Bolted to a robot by twelve M4 screws on a 108 mm circle, with guards on twelve M3 screws on an 89 mm circle (both from 0°), this plate carries a joint's output bearing and ring gear and passes 120 N m, 4 kN radially or 175 N m of bending, and 73 W of heat. Measured back from its front face: a 71 mm output turns flush in it, with a 74.5 mm collar from 5.5 to 7.5 mm; an 86 x 8 mm bearing starts at 7.5 mm; a 98.8 x 4 mm clamp ring follows, with sixteen M2.5 screws on a 91.6 mm circle from 3.75°; a ring gear with a 109.98 h7 pilot starts at 20 mm, with eleven M3 screws and, at 7.5°, a 3 mm dowel on a 104 mm circle. The 118 mm barrel starts at 7 mm, with a 113 H6 bore and twelve radial M3 screws at 11 mm depth from 15°; yearly need is 1,000.

Bearing and ring gear must share one axis, so I turn this from 6061 tube and finish all fits in one chucking. Milling, tapping and black anodising follow, with the seats and the spigot masked.

The bearing seat is 7.8 mm deep. The 8 mm bearing stands 0.2 mm proud, and the clamp ring presses on it while its outer rim rests on a heel. The ring gear enters a 110 H6 seat 3.5 mm deep.

A 112.98 h6 spigot fits the barrel. Its first 3 mm are 112.8 mm across, so the gearbox is roughly centred before the close fit starts.

Twelve pockets, 5 mm deep, sit between the mounting holes and save about 30 g. Their floors stay 2.5 mm ahead of the bearing's shoulder. The M3 guard threads are 5 mm deep, so their drill points also stop short of that shoulder. The 72 mm bore leaves 0.5 mm round the output. Three notches, 9 mm wide, interrupt the rim.

The part in build123d (millimetres):

```python
"""Front plate. Its front face lies at z = 73 and looks toward +z; the brief's depths run from there toward -z."""

from math import cos, radians, sin
from build123d import *

LENGTH = 73
BODY_D = 118
EDGE, LEAD = 0.3, 0.5  # broken edge, lead-in chamfer
PRESS = 0.02
PITCH = {2: 0.4, 2.5: 0.45, 3: 0.5, 4: 0.7, 5: 0.8}
PLATE_T = 7
Z_SEAM = LENGTH - PLATE_T
PLATE_BORE = 72
STATIONS = 12  # pockets, hole pairs, radial screws and ring gear lugs
STEP = 360 / STATIONS
MOUNT_R, MOUNT_M, MOUNT_DEPTH = 54, 4, 6.5
AUX_R, AUX_M, AUX_DEPTH = 44.5, 3, 5
POCKET_R0, POCKET_R1, POCKET_W, POCKET_CORNER, POCKET_DEPTH, POCKET_EDGE = 42, 54.5, 17, 4.5, 5, 0.4
NOTCH_ANGLES, NOTCH_W, NOTCH_R, NOTCH_CORNER = (30, 120, 210), 9, 57, 1.6
SPIGOT_D, SPIGOT_PLAY = 113, 0.02  # the plate in the barrel, turned to IT6 and set with thermal paste
Z_SKIRT, ENTRY_L, ENTRY_PLAY = 49.5, 3, 0.2  # the spigot's looser end centres the gearbox before the sun meets the planets
Z_FRONT_SCREWS = 62
RADIAL_M = 3
RADIAL_DEPTH = 6.5
CROSS = (70, 86, 8)  # CRBS 708 V: full set of crossed rollers, one-piece rings, 13.6 kN static
CROSS_OUTER_SHOULDER = 81.5
Z_CROSS_FRONT = 65.5
CLAMP_GAP = 0.2  # the seat is this much shorter than the output bearing, which is up to 0.12 under size, so the screws always clamp its outer ring
CROSS_SEAT_D = CROSS[1] - PRESS
Z_CROSS_REAR = Z_CROSS_FRONT - CROSS[2]
Z_LIP = LENGTH - POCKET_DEPTH
CLAMP_T, CLAMP_D, CLAMP_PLAY, HEEL_D = 4, 98.8, 0.2, 96.4
CLAMP_SCREWS = 16
CLAMP_SCREW_R = 45.8
CLAMP_THREAD = 5.2
SHIM = (8.1, 14, 0.5)  # a DIN 988 washer in the gearbox; here only its thickness counts, as the gap between clamp ring and ring gear
Z_CARRIER = Z_CROSS_REAR - CLAMP_T
DOWEL_D = 3
RING_D = 110
Z_RING_FRONT = Z_CARRIER - SHIM[2]
LUG_R = 52
LUG_TURN = 7.5
RING_THREAD = 7
RING_DOWEL_SEAT = 5


def polar(r, angle):
    return r * cos(radians(angle)), r * sin(radians(angle))


def circle_of(r, count, start=0):
    return [polar(r, start + 360 * k / count) for k in range(count)]


MOUNT_AT, AUX_AT = circle_of(MOUNT_R, STATIONS), circle_of(AUX_R, STATIONS)
LUG_AT = circle_of(LUG_R, STATIONS, LUG_TURN)
RING_DOWEL_AT, RING_SCREW_AT = LUG_AT[:1], LUG_AT[1:]
CLAMP_SCREW_AT = circle_of(CLAMP_SCREW_R, CLAMP_SCREWS, LUG_TURN / 2)
RADIAL_ANGLES = [STEP * (k + 0.5) for k in range(STATIONS)]


def chamfered(points):
    """Corners (r, z), where (r, z, c) stands for one with a chamfer c."""
    out = []
    for k, (r, z, *c) in enumerate(points):
        here = Vector(r, z)
        for other in (points[k - 1], points[(k + 1) % len(points)]) if c else ():
            end = here + (Vector(*other[:2]) - here).normalized() * c[0]
            out.append((round(end.X, 4), round(end.Y, 4)))
        out += [] if c else [(r, z)]
    return out


def section(points):
    """The half section of a turned piece, ready to revolve."""
    with BuildSketch(Plane.XZ) as sketch:
        with BuildLine():
            Polyline(*chamfered(points), close=True)
        make_face()
    return sketch.sketch


def radial(angle, r, z):
    """A place on a round face, with z pointing outward."""
    return Rot(0, 0, angle) * Pos(r, 0, z) * Rot(0, 90, 0)


def from_rear(points, z):
    return [Pos(x, y, z) * Rot(180, 0, 0) for x, y in points]


def from_front(points, z):
    return [Pos(x, y, z) for x, y in points]


def tap_drill_depth(m, depth):
    return depth + 2 * PITCH[m]


def tapped(m, depth):
    """A blind thread down from z = 0, with its chamfer, and the tap drill's hole and point."""
    core, drilled = (m - PITCH[m]) / 2, tap_drill_depth(m, depth)
    with BuildPart() as hole:
        revolve(section([(0, EDGE), (m / 2 + 0.1 + EDGE, EDGE), (m / 2, -0.1), (m / 2, -depth), (core, -depth), (core, -drilled), (0, -drilled - 0.6 * core)]), Axis.Z)
    return hole.part


def dowelled(d, depth):
    """A blind reamed hole down from z = 0."""
    with BuildPart() as hole:
        revolve(section([(0, 0), (d / 2 + 0.2, 0), (d / 2, -0.2), (d / 2, -depth), (d / 2 - 0.1, -depth), (d / 2 - 0.1, -depth - 0.6), (0, -depth - 0.6 - 0.6 * (d / 2 - 0.1))]), Axis.Z)
    return hole.part


SPIGOT_R, ENTRY_R = (SPIGOT_D - SPIGOT_PLAY) / 2, (SPIGOT_D - ENTRY_PLAY) / 2
PLATE_OUTSIDE = [(ENTRY_R, Z_SKIRT, LEAD), (ENTRY_R, Z_SKIRT + ENTRY_L), (SPIGOT_R, Z_SKIRT + ENTRY_L + LEAD), (SPIGOT_R, Z_SEAM), (BODY_D / 2, Z_SEAM, 0.2), (BODY_D / 2, LENGTH, EDGE)]
PLATE_INSIDE = [(PLATE_BORE / 2, LENGTH, 0.2), (PLATE_BORE / 2, Z_LIP), (CROSS_OUTER_SHOULDER / 2, Z_LIP), (CROSS_OUTER_SHOULDER / 2, Z_CROSS_FRONT), (CROSS_SEAT_D / 2, Z_CROSS_FRONT),
                (CROSS_SEAT_D / 2, Z_CROSS_REAR + CLAMP_GAP, LEAD), (HEEL_D / 2 - LEAD, Z_CROSS_REAR + CLAMP_GAP), (HEEL_D / 2, Z_CROSS_REAR), ((CLAMP_D + CLAMP_PLAY) / 2, Z_CROSS_REAR),
                ((CLAMP_D + CLAMP_PLAY) / 2, Z_RING_FRONT, EDGE), (RING_D / 2, Z_RING_FRONT), (RING_D / 2, Z_SKIRT, EDGE)]


def plate_pocket():
    with BuildSketch() as sketch:
        Circle(POCKET_R1)
        with Locations((POCKET_R0, 0)):
            Rectangle(POCKET_R1, POCKET_W, align=(Align.MIN, Align.CENTER), mode=Mode.INTERSECT)
        fillet(sketch.vertices(), POCKET_CORNER)
    return sketch.sketch


def plate_notch():
    with BuildSketch() as sketch:
        with Locations((NOTCH_R, 0)):
            RectangleRounded(NOTCH_W, NOTCH_W, NOTCH_CORNER, align=(Align.MIN, Align.CENTER))
    return sketch.sketch


pocket, notch = plate_pocket(), plate_notch()
holes = [(from_front(MOUNT_AT, LENGTH), tapped(MOUNT_M, MOUNT_DEPTH)),
         (from_front(AUX_AT, LENGTH), tapped(AUX_M, AUX_DEPTH)),
         ([radial(a, SPIGOT_R, Z_FRONT_SCREWS) for a in RADIAL_ANGLES], tapped(RADIAL_M, RADIAL_DEPTH)),
         (from_rear(CLAMP_SCREW_AT, Z_CROSS_REAR + CLAMP_GAP), tapped(2.5, CLAMP_THREAD)),
         (from_rear(RING_SCREW_AT, Z_RING_FRONT), tapped(3, RING_THREAD)),
         (from_rear(RING_DOWEL_AT, Z_RING_FRONT), dowelled(DOWEL_D - PRESS, RING_DOWEL_SEAT))]
with BuildPart() as plate:
    revolve(section(PLATE_OUTSIDE + PLATE_INSIDE), Axis.Z)
    with BuildSketch(Plane.XY.offset(LENGTH)):
        with PolarLocations(0, STATIONS, STEP / 2):
            add(pocket)
    extrude(amount=-POCKET_DEPTH, mode=Mode.SUBTRACT)
    chamfer(plate.edges(Select.LAST).group_by(Axis.Z)[-1], POCKET_EDGE)
    with BuildSketch(Plane.XY.offset(LENGTH)):
        with Locations(*[Rot(0, 0, a) for a in NOTCH_ANGLES]):
            add(notch)
    extrude(amount=-PLATE_T, mode=Mode.SUBTRACT)
    for places, hole in holes:
        with Locations(*places):
            add(hole, mode=Mode.SUBTRACT)

result = plate.part
```
